A drone carries two battery packs in a bay between its legs. This part closes the bay's top, front and sides. Datum: centre of the floor's underside, y forward.

- The legs lean in by 21 degrees toward the top. Four M4 bolts, square to them, clamp the sides between leg collars and the floor's upturned flanges, at x = ±156.8, y = ±68, z = 14.4.
- The packs, 104 mm wide, stand at x = ±58.5, from y = -122.5 to 135.5, with their tops at z = 120.5. They go in from the rear, where a door closes at y = -151.5. There they are lifted over a 4 mm sill, and a 12 mm foam pad, glued under the roof, holds them down.
- An M5 thumb screw at (0, -136) holds the door's tab down on the roof.
- Two 8.5 mm leads per pack, 20 mm apart, come down at y = -133.5. They must swing clear without being disconnected above. Rubber trim, 2 mm thick inside the edge, keeps them off the cut sheet.
- Small leads pass a 20 mm grommet at (0, 84).
- The hub is at z = 174, with leads in between.
- 150 a year.

Three walls and a roof from one sheet save seams and fixings, so I cut the blank by laser and fold both sides and the front down from the roof. 5052-H32 bends without cracking, and 1.5 mm is stiff enough with folds on three edges.

The sides follow the legs' lean, so the collars bear flat on them. The bay is therefore about 325 mm wide at the floor and 224 at the roof, which still clears the packs' upper corners. The roof's top is at 131 mm: 9 mm of room over the packs, so they can be tipped in, and 43 mm above it for the leads.

Two notches, 38 by 30 mm with rounded corners, run in from the roof's rear edge. Being open, they let the leads swing out with their plugs on. The collar holes are 5.5 mm for M4 bolts, which takes up the error of two bends. A self-clinching nut gives the thumb screw its thread.

CAD program (build123d, mm):

```python
"""Bay hood."""

import math
from build123d import *

ARM_Z = 735  # height of the arm axes
CLEAR = {2.5: 2.9, 3: 3.4, 4: 4.5, 5: 5.5, 6: 6.6, 8: 8.2}
CLINCH = {4: (5.4, 7.9), 5: (6.4, 8.7)}  # shank and body of the self-clinching nuts


def grid(xs, ys):
    return [(x, y) for x in xs for y in ys]


def both(v):
    return (-v, v)


ROOT_H = 50
PLATE_T = 3
HUB_BOTTOM = ARM_Z - ROOT_H / 2 - PLATE_T
HUB_WAYS, GROMMET_HOLE = [(74, -43), (-74, 43), (0, 84)], 20
LEG_LEAN = 21
LEG_Y = 68
SKID_X = 385
FOOT_D = 40
COS, TAN = math.cos(math.radians(LEG_LEAN)), math.tan(math.radians(LEG_LEAN))


def leg_x(z):
    return SKID_X - (z - FOOT_D / 2) * TAN


def down_leg(z):
    return (HUB_BOTTOM - z) / COS


BAY_Z = (533, 664)
BAY_Y = 150
BAY_GAP = 24
HOOD_T = 1.5
COLLAR_AT = down_leg(556)
LATCH_Y = -136
PACK_X = 58.5
NOTCH = (38, 30)
NOTCH_R = 10


def bay_x(z, inset=0):
    return leg_x(z) - (BAY_GAP + inset) / COS


HIGH = (Align.CENTER, Align.CENTER, Align.MAX)


def bore(d, depth):
    Cylinder(d / 2, depth, align=HIGH, mode=Mode.SUBTRACT)


def at(points, z):
    return Locations(*[(x, y, z) for x, y in points])


def outline(points, plane=Plane.XY, radius=0):
    with BuildSketch(plane) as sketch:
        with BuildLine():
            Polyline(*points, close=True)
        make_face()
        if radius:
            fillet(sketch.vertices(), radius)
    return sketch.sketch


def bent(line, t, plane):
    """Section of a sheet along its middle line, with an inner bend radius of one thickness."""
    with BuildSketch(plane) as section:
        with BuildLine() as middle:
            FilletPolyline(*line, radius=1.5 * t)
        trace(middle.line, line_width=t)
    return section.sketch


def on_leg(side, y, down):
    """x points outward from the leg, z up along it."""
    return Pos(0, y, HUB_BOTTOM) * Rot(0, 0, 90 - 90 * side) * Pos(leg_x(HUB_BOTTOM), 0, 0) * Rot(0, -LEG_LEAN, 0) * Pos(0, 0, -down)


LEGS = grid((1, -1), both(LEG_Y))
COLLAR_HOLES = [Pos(0, 0, -BAY_Z[0]) * on_leg(s, y, COLLAR_AT) * Pos(-BAY_GAP, 0, 0) * Rot(0, 90, 0) for s, y in LEGS]
BAY_H = BAY_Z[1] - BAY_Z[0]
HOOD_LINE = [(bay_x(z + BAY_Z[0], HOOD_T / 2), z) for z in (0, BAY_H - HOOD_T / 2)]
HOOD_FRONT = BAY_Y - 2 * HOOD_T  # where the front wall's bend begins
ROOF_HALF = HOOD_LINE[1][0] - 1.5 * HOOD_T * math.tan(math.radians(90 - LEG_LEAN) / 2)


def notch(grow=0):
    """The plan of a notch, from the roof's rear edge at y = 0."""
    with BuildSketch() as plan:
        Rectangle(NOTCH[0] + 2 * grow, NOTCH[1] + grow, align=(Align.CENTER, Align.MIN))
        fillet(plan.vertices().group_by(Axis.Y)[-1], NOTCH_R + grow)
    return plan.sketch


def bay_end(top):
    """Outline of the front wall and the door."""
    right = [(bay_x(BAY_Z[0]), 0), (bay_x(BAY_Z[0] + top), top)]
    return right + [(-x, z) for x, z in right[::-1]]


with BuildPart() as hood:
    line = HOOD_LINE + [(-x, z) for x, z in HOOD_LINE[::-1]]
    extrude(bent(line, HOOD_T, Plane.XZ.offset(BAY_Y)), amount=BAY_Y + HOOD_FRONT, dir=(0, 1, 0))
    wall, roof = BAY_Y - HOOD_T / 2, BAY_H - HOOD_T / 2
    extrude(bent([(HOOD_FRONT - 5, roof), (wall, roof), (wall, BAY_H - 10)], HOOD_T, Plane.YZ), amount=ROOF_HALF, both=True)
    extrude(outline(bay_end(BAY_H - 3 * HOOD_T), Plane.XZ.offset(-BAY_Y)), amount=HOOD_T, dir=(0, -1, 0))
    for holes, d in (([HUB_WAYS[2]], GROMMET_HOLE), ([(0, LATCH_Y)], CLINCH[5][0])):
        with at(holes, BAY_H):
            bore(d, HOOD_T)
    for x in both(PACK_X):
        extrude(Pos(x, -BAY_Y, BAY_H) * notch(), amount=-HOOD_T, mode=Mode.SUBTRACT)
    with Locations(*COLLAR_HOLES):
        Cylinder(CLEAR[5] / 2, 4 * HOOD_T, mode=Mode.SUBTRACT)

result = hood.part
```
